This wheel carries the contacts of a DC isolator through 90°. It waits on a pawl while the knob winds a spring, then flies over.

Datum: the shaft's axis, z from the inside of the lid toward the contacts. The lid is 3 mm thick with a 12 mm bore. The contacts' shaft is 6 mm square, its flats at -22.5° to x, and starts at z -3.4. The knob's cam has an 11.9 mm hub up to z -3.6 and a disc up to z -18.2. Its dog sweeps radius 13.5 to 16.5 mm, from 135° at OFF to 225° at ON, counted from x toward y. The spring, 18.9 mm inside and 23.1 mm outside, lies round the hub; its legs, 2.1 mm thick and 5 mm apart, lie at z -4.95 and -16.95 and reach radius 20.

Two pawls, from z -22 to -0.2, come from the +x side and end at x 0, at radius 13, on opposite sides. Rubber buffers, 8 mm, stand at x -7.5, y ±26.5. The walls are 30 mm from the axis.

If contacts weld, the cam must push the wheel directly from 81° on, with up to 5 N m. 40,000 a year, for two isolators per inverter.

Latching, stopping, springing and forcing all happen on this one wheel, at several heights. Pressing and sintering iron powder forms these levels in one stroke, with a square hole that needs no broaching. That suits 40,000 a year. The two forcing lugs run out to the rim's 16 mm arc, on which the pawls still slide. If they ended 0.5 mm inside it, the punch wall beside them would be no thicker than that and break.

- **Latch:** the 3.2 mm disc has a radius of 16 mm, cut back to 13 mm over a quarter. The two steps are 90° apart, so one pawl holds the wheel at each end.
- **Stop:** an ear out to radius 29 mm meets the buffers, which spares the pawls the blow.
- **Spring:** a 17.5 mm sleeve runs on the cam's hub and carries the coil. A dog 5 mm wide stands between the spring's legs.
- **Forcing:** two lugs at ±111° from that dog catch the cam's dog, with a spring leg between, at 81°. At 5 N m a lug's root sees up to 5,000 / 14.5 × 13.6 / (3.3 × 5² / 6) = 341 MPa, and its corner, even with a 0.5 mm radius, about twice that, 680 MPa. Ordinary sintered copper steel breaks at about 400 MPa, and a broken lug would let the knob turn to OFF while the contacts are still closed. So the wheel is made of nickel steel powder, hardened to a tensile strength of at least 900 MPa. A torque test must still prove the lugs.
- **Drive:** an 11.7 mm nose turns in the lid and holds the square shaft with 0.05 mm of play.

CAD program (CadQuery, mm):

```python
"""Latch wheel. z = 0 is the disc's face toward the knob, at the brief's z -3.4; x runs through the dog between the spring's legs,
which stands at 135 degrees from the brief's x at OFF.

Turns with the contacts. One pawl stands in its notch at OFF, the other at ON; freed, it flies round however slow the hand is.

If the contacts stick, the cam's dog drives the spring's leg against one of two lugs at 81 degrees. Play and twist take half of the 9 degrees
that are left; with the rest, 1.2 at the contacts, the hand itself shears the weld, or else the knob stops short of OFF and springs back.

Nickel steel powder, pressed, sintered and hardened to at least 900 MPa, which the lugs' roots need."""

import math
import cadquery as cq

SIDES = (-1, 1)


def turned(x, y, angle):
    c, s = math.cos(math.radians(angle)), math.sin(math.radians(angle))
    return x * c - y * s, x * s + y * c


TIGHT_R = 0.5
MECHANISM_H = 25
LID_T = 3
CAM_Z = 3.6
DISC_T = 3.2
END_PLAY = 0.2
SLIDE_PLAY = 0.3
WHEEL_Z, STACK_Z = MECHANISM_H - END_PLAY - DISC_T, MECHANISM_H + LID_T
CAM_H, ARBOR_D = WHEEL_Z - END_PLAY - CAM_Z, 17.5
NOTCH_R = 13
RIM_R = 16
EAR_R = 20
DOG_ANGLE = 135
DOG_W = 5
DOG_L = 3
FORCING_ANGLE = 111
LUG_R = 12.5  # inner face of the forcing lugs, which run out to the rim
BUFFER_D = 8
WHEEL_EAR_R = 29
BUFFER_AT = (-7.5, 53 / 2)
WHEEL_EAR = 2 * (DOG_ANGLE - math.degrees(math.atan2(BUFFER_AT[1], BUFFER_AT[0]) + math.asin(BUFFER_D / 2 / math.hypot(*BUFFER_AT))))
JOURNAL_D = 12
POLE_SHAFT = 6
POLE_PLAY = 0.05
CONTACT_ANGLE = -22.5  # of the contacts at ON, from the brief's x


def wheel_socket(height):
    side = POLE_SHAFT + POLE_PLAY
    return (
        cq.Workplane("XY")
        .rect(side, side)
        .extrude(height)
        .edges("|Z")
        .fillet(TIGHT_R)
        .rotate((0, 0, 0), (0, 0, 1), CONTACT_ANGLE - DOG_ANGLE)
    )


def ear(arc, reach):
    return (
        cq.Workplane("XY")
        .lineTo(*turned(reach, 0, -arc / 2))
        .threePointArc((reach, 0), turned(reach, 0, arc / 2))
        .close()
        .extrude(DISC_T)
    )


def dog(reach, angle=0, length=DOG_L):
    return (
        cq.Workplane("XY")
        .center(reach - length / 2, 0)
        .rect(length, DOG_W)
        .extrude(DISC_T - CAM_H)
        .edges("|Z")
        .fillet(TIGHT_R)
        .rotate((0, 0, 0), (0, 0, 1), angle)
    )


def wheel_disc():
    """Disc and forcing lugs are drawn too large and cut off together by the rim's arc, so that no thin punch wall is left outside a lug."""
    gap = (
        cq.Workplane("XY")
        .transformed(rotate=(0, 0, -DOG_ANGLE))
        .center(RIM_R - SLIDE_PLAY, SLIDE_PLAY - RIM_R)
        .rect(2 * RIM_R, 2 * RIM_R)
        .extrude(DISC_T)
    )
    disc = (
        cq.Workplane("XY")
        .circle(RIM_R + DOG_L)
        .extrude(DISC_T)
        .cut(gap)
        .union(cq.Workplane("XY").circle(NOTCH_R).extrude(DISC_T))
    )
    reach, room = RIM_R + 2 * TIGHT_R, DOG_L + TIGHT_R
    for side in SIDES:
        x, y = turned((LUG_R + reach) / 2, 0, side * FORCING_ANGLE)
        root = cq.selectors.BoxSelector((x - room, y - room, -TIGHT_R), (x + room, y + room, TIGHT_R))
        disc = disc.union(dog(reach, side * FORCING_ANGLE, reach - LUG_R)).edges(root).fillet(TIGHT_R)
    rim = cq.Workplane("XY").circle(RIM_R).extrude(CAM_H, both=True)
    return disc.intersect(rim).union(ear(WHEEL_EAR, WHEEL_EAR_R))


nose = STACK_Z - END_PLAY - WHEEL_Z
journal = cq.Workplane("XY").circle((JOURNAL_D - SLIDE_PLAY) / 2).extrude(nose)
arbor = cq.Workplane("XY").circle(ARBOR_D / 2).circle(JOURNAL_D / 2).extrude(DISC_T - CAM_H)

wheel = wheel_disc().union(journal).union(arbor).union(dog(EAR_R))

result = wheel.cut(wheel_socket(nose))
```
